Two radio antennas at a drone's tail need a holder. Take the hub's centre on the top face of its lower plate as datum, with x to the left, y to the rear and z up. The upper plate lies 32 mm above, and both plates end at y = 118.

- The command antenna, 9 g, points straight back. Its socket's outer face is at x = -14, y = 116, z = 25.
- The telemetry whip, 11 g and 165 mm long, hangs straight down from x = 45, y = 165, z = 0. There it clears the battery and the receiver case below.

Both use SMA bulkhead sockets: a 6.35 mm thread through a 2.5 mm wall, a 9 mm body behind it, and a nut outside. The lower plate has 3.4 mm holes at x = -2 and x = 14, both at y = 109. Expect knocks in handling, and -10 to 40 °C. Five a year.

One piece has to present two sockets in different directions, one of them 47 mm beyond the plate's edge. The antennas weigh only 20 g together, so handling matters more than flight loads. Printing in PA12 powder suits this: it bends rather than cracks, doesn't screen the antennas, and needs no tooling for five pieces.

A flat foot, 14 mm wide and 10 mm thick, lies on the plate and continues as a slanting arm to the whip. An upright at the foot's other end carries the command antenna. It is 31.5 mm high and so stays 0.5 mm below the upper plate.

The sockets want a 2.5 mm wall, which would be weak for a whole arm. I keep the 10 mm thickness and sink a 10 mm counterbore 7.5 mm deep behind each socket, which also houses its 9 mm body. Two 2.3 mm pilot holes take tapping screws from under the plate.

CAD program (OpenSCAD, mm):

```openscad
// Outrigger.

$fn = 96;

TAPPING_PILOT = 2.3;
ARM_Z = 420;
PLATE_T = 2;
HUB_GAP = 32;
LOWER_Z = ARM_Z - HUB_GAP / 2 - PLATE_T;
CASE_WALL = 2.5;
SMA_D = 6.35;
AERIAL_AT = [-14, 116, 429];
WHIP_AT = [45, 165];
OUTRIGGER_W = 14;
OUTRIGGER_T = 10;
OUTRIGGER_SCREWS = [[-2, 109], [14, 109]];
SMA_ROOM = 10;
eps = 0.01;

x = AERIAL_AT[0];
y = AERIAL_AT[1];
z = AERIAL_AT[2];
first = OUTRIGGER_SCREWS[0];
root = OUTRIGGER_SCREWS[1];
rise = z - LOWER_Z - PLATE_T;

module slot(start, end) {
    hull()
        for (p = [start, end])
            translate(p) circle(d = OUTRIGGER_W);
}

// An SMA socket's hole, down from the origin, with room for its nut.
module sma_hole() {
    translate([0, 0, -OUTRIGGER_T - eps])
        cylinder(r = SMA_D / 2 + 0.1, h = OUTRIGGER_T + 2 * eps);
    translate([0, 0, -(OUTRIGGER_T - CASE_WALL)])
        cylinder(r = SMA_ROOM / 2, h = OUTRIGGER_T - CASE_WALL + eps);
}

difference() {
    union() {
        linear_extrude(OUTRIGGER_T) {
            slot([x, first[1]], root);
            slot(root, WHIP_AT);
        }
        translate([x - OUTRIGGER_W / 2, y - OUTRIGGER_T, 0])
            cube([OUTRIGGER_W, OUTRIGGER_T, rise + SMA_ROOM / 2 + 1.5]);
    }
    translate([WHIP_AT[0], WHIP_AT[1], OUTRIGGER_T])
        sma_hole();
    translate([x, y - OUTRIGGER_T, rise])
        rotate([90, 0, 0])
            sma_hole();
    for (p = OUTRIGGER_SCREWS)
        translate([p[0], p[1], -eps])
            cylinder(d = TAPPING_PILOT, h = OUTRIGGER_T + 2 * eps);
}
```
